A housing is needed over the left wheel of a robot vacuum. It carries the wheel's swinging arm, and the whole goes into the chassis as one unit.

- Datum: floor under the robot's centre; x left, y rearward, z up (mm).
- It stands on a chassis rim at z 23, whose outer edge runs from x 97 to 140 and y -69.5 to 39. Posts for 2.9 mm screws: (91, -66), (146, -6), (133, 45).
- Arm: swings on a 4 mm pin at y -62, z 28; its tube runs from x 99.9 to 137.1. Its tail must stop at y 19, z 65, x 123 to 126.
- Arm's motor: 24.4 across, reaches inboard past x 90; its axis moves from (y -46, z 47) to (-39.7, 38.9).
- Spring: 5.6 across, at x 131.5, z 65, from the arm's horn at y -56 to y 14.2; pulls 12 N; fitted last.
- Wheel: 68 across, from x 103.5 to 121.5; its axle is at y 0, z 34 at the top of its swing. Load: 18 N.
- Ceiling: z 72.2.
- 100,000 pieces a year.

The spring goes in last, with the arm already on its pin, and that shapes the top. A slot 6.5 mm wide at its bottom runs above the spring's line, so both hooks can be set from above. The rear hook lies over a 3.9 mm peg between two cheeks. The peg sees 12 N × 6.4 / 4 = 19 N·mm, about 3 MPa, which ABS holds without much creep. The slot also lets the upper mould half form the top of the peg.

The rest is an injection-moulded box, open below, with 2.4 mm walls and top. Both side walls hold the pivot pin in 3.97 mm holes, so it is supported at each end of the arm's tube. The inner wall has a gap from y -58.8 to -25 at its foot. Its sides draw in by 0.6° on the way up, so it clears the motor by only about 0.3 mm in front at the top of its swing. A short post under the roof stops the arm's tail. Three flat lugs, 2 mm thick, take the screws. The top at z 71.8 just clears the ceiling.

The part in build123d (millimetres):

```python
"""Left wheel frame."""

import math
from functools import cache
from build123d import *

WALL = 2.2
THIN = 1.8
DRAFT = 0.6
ROOT = WALL / 2
SHUT = 3  # the lean of an edge along which the mould's halves shut on each other
BIG_CLEAR = 3.3
X_ARM = 123
PIVOT = (-62, 28)
HORN, TAIL, ANCHOR, X_SPRING, SPRING_SLOT = (-56, 65), (19, 62), (14.2, 65), 131.5, 6.4
WELL_X, WELL_Y, Z_WELL, Z_WELL_TOP, WELL_WALL = (97, 140), (-69.5, 39), 23, 71.8, 2.4
WELL_SCREWS = [(91, -66), (146, -6), (133, 45)]


def polar(r, angle, about=(0, 0)):
    return about[0] + r * math.cos(math.radians(angle)), about[1] + r * math.sin(math.radians(angle))


def bearing_to(a, b):
    return math.degrees(math.atan2(b[1] - a[1], b[0] - a[0]))


def rect(x0, x1, y0, y1, r=0):
    with BuildSketch() as s:
        with Locations(((x0 + x1) / 2, (y0 + y1) / 2)):
            RectangleRounded(abs(x1 - x0), abs(y1 - y0), r) if r else Rectangle(abs(x1 - x0), abs(y1 - y0))
    return s.sketch


def tile(wide, high, r=0, at=(0, 0)):
    return rect(at[0] - wide / 2, at[0] + wide / 2, at[1] - high / 2, at[1] + high / 2, r)


def hull(circles, inset=0):
    """The outline of a band round these (centre, radius), listed anticlockwise."""
    turns = [bearing_to(a, b) - math.degrees(math.acos((r - q) / math.dist(a, b))) for (a, r), (b, q) in zip(circles, circles[1:] + circles[:1])]
    with BuildSketch() as s:
        with BuildLine():
            for k, (centre, r) in enumerate(circles):
                start, sweep, (after, q) = turns[k - 1], (turns[k] - turns[k - 1]) % 360, circles[(k + 1) % len(circles)]
                ThreePointArc(*(polar(r - inset, start + sweep * t, centre) for t in (0, 0.5, 1)))
                Line(polar(r - inset, turns[k], centre), polar(q - inset, turns[k], after))
        make_face()
    return s.sketch


def link(a, b, d, d_b=None):
    return hull([(a, d / 2), (b, (d_b or d) / 2)])


def prism(sketch, z0, z1, draft=DRAFT, on=Plane.XY):
    """The sketch, true to size at z0, drawn to z1 and narrowing by the draft on its way."""
    solids = []
    for face in sketch.faces():
        solid = Solid.extrude(face.moved(Location((0, 0, z0))), (0, 0, z1 - z0))
        if draft:
            walls = [f for f in solid.faces() if abs(f.normal_at().Z) < 0.5]
            solid = solid.draft(walls, Plane((0, 0, z0), z_dir=(0, 0, z1 - z0)), draft)
        solids.append(solid.moved(Location(on)))
    return solids[0] if len(solids) == 1 else Compound(solids)


def rod(at, d, z0, z1, draft=0, on=Plane.XY):
    """A round post, d across at z1 and thicker toward z0 by the draft."""
    high, plane = abs(z1 - z0), Plane((*at, z0), z_dir=(0, 0, z1 - z0))
    solid = Solid.make_cone(d / 2 + high * math.tan(math.radians(draft)), d / 2, high, plane) if draft else Solid.make_cylinder(d / 2, high, plane)
    return solid.moved(Location(on))


def rounded(solid, z, r):
    """The solid with its edges at this height rounded."""
    return solid.fillet(r, solid.edges().filter_by_position(Axis.Z, z - 0.01, z + 0.01)) if r else solid


def cut(*solids):
    add([s for solid in solids for s in solid.solids()], mode=Mode.SUBTRACT)


def join(*solids):
    add([s for solid in solids for s in solid.solids()])


def pad(sketch, z0, z1, draft=DRAFT, on=Plane.XY):
    join(prism(sketch, z0, z1, draft, on))


def hollow(sketch, z0, z1, r, draft=DRAFT):
    """A pocket whose floor, at z1, meets its walls in this radius."""
    cut(*(rounded(solid, z1, r) for solid in prism(sketch, z0, z1, draft).solids()))


def holes(points, d, z0, z1, draft=0):
    cut(*(rod(at, d, z0, z1, draft) for at in points))


def well_outline(side, inset=0):
    return rect(side * (WELL_X[0] + inset), side * (WELL_X[1] - inset), WELL_Y[0] + inset, WELL_Y[1] - inset, 4.5 - inset)


def motor_gap():
    """The motor swings in this gap of the frame's inner wall."""
    return prism(rect(WELL_X[0] - 30, WELL_X[0] + 4, -58.8, -25), Z_WELL - 1, 61.5)


def spring_slot():
    """Once the arm is on its pivot, the spring is hooked to horn and anchor from above through this slot."""
    return prism(rect(X_SPRING - SPRING_SLOT / 2 - 0.05, X_SPRING + SPRING_SLOT / 2 + 0.05, HORN[0] - 4.8, ANCHOR[0] + 5.8), ANCHOR[1], Z_WELL_TOP + 1, -SHUT)


def pivot_holes():
    """In the inner wall, and with a lead-in in the outer."""
    (inner, outer), hole = WELL_X, lambda x0, x1: rod(PIVOT, 3.97, x0, x1, on=Plane.YZ)
    return [hole(inner + 3, inner - 30), hole(outer - 3, outer + 30).fuse(rod(PIVOT, 3.9, outer + 0.1, outer - 0.6, 35, Plane.YZ))]


@cache
def make_left_wheel_frame():
    ceiling = Z_WELL_TOP - WELL_WALL
    with BuildPart() as p:
        pad(well_outline(1), Z_WELL, Z_WELL_TOP)
        for x, y in WELL_SCREWS:
            inner = (min(max(x, WELL_X[0] + 4), WELL_X[1] - 4), min(max(y, WELL_Y[0] + 4), WELL_Y[1] - 4))
            pad(link(inner, (x, y), 7), Z_WELL, Z_WELL + 2, 0)
        hollow(well_outline(1, WELL_WALL), Z_WELL, ceiling, ROOT)
        cut(motor_gap())
        pad(tile(5, 3, at=(X_ARM + 2, TAIL[0])), ceiling + 1, TAIL[1] + 3)  # upper stop of the arm
        cheeks = (X_SPRING - SPRING_SLOT / 2 - THIN, X_SPRING - SPRING_SLOT / 2), (X_SPRING + SPRING_SLOT / 2, WELL_X[1] - 1.5)
        for x0, x1 in cheeks:
            pad(rect(x0, x1, ANCHOR[0] - 4, ANCHOR[0] + 4), ceiling + 1, ANCHOR[1] - 3)
        cut(spring_slot())
        join(rod(ANCHOR, 3.9, cheeks[0][0] + 0.5, cheeks[1][0] + 1, on=Plane.YZ))
        holes(WELL_SCREWS, BIG_CLEAR, Z_WELL - 1, Z_WELL + 3)
        cut(*pivot_holes())
    return p.part


result = make_left_wheel_frame()
```
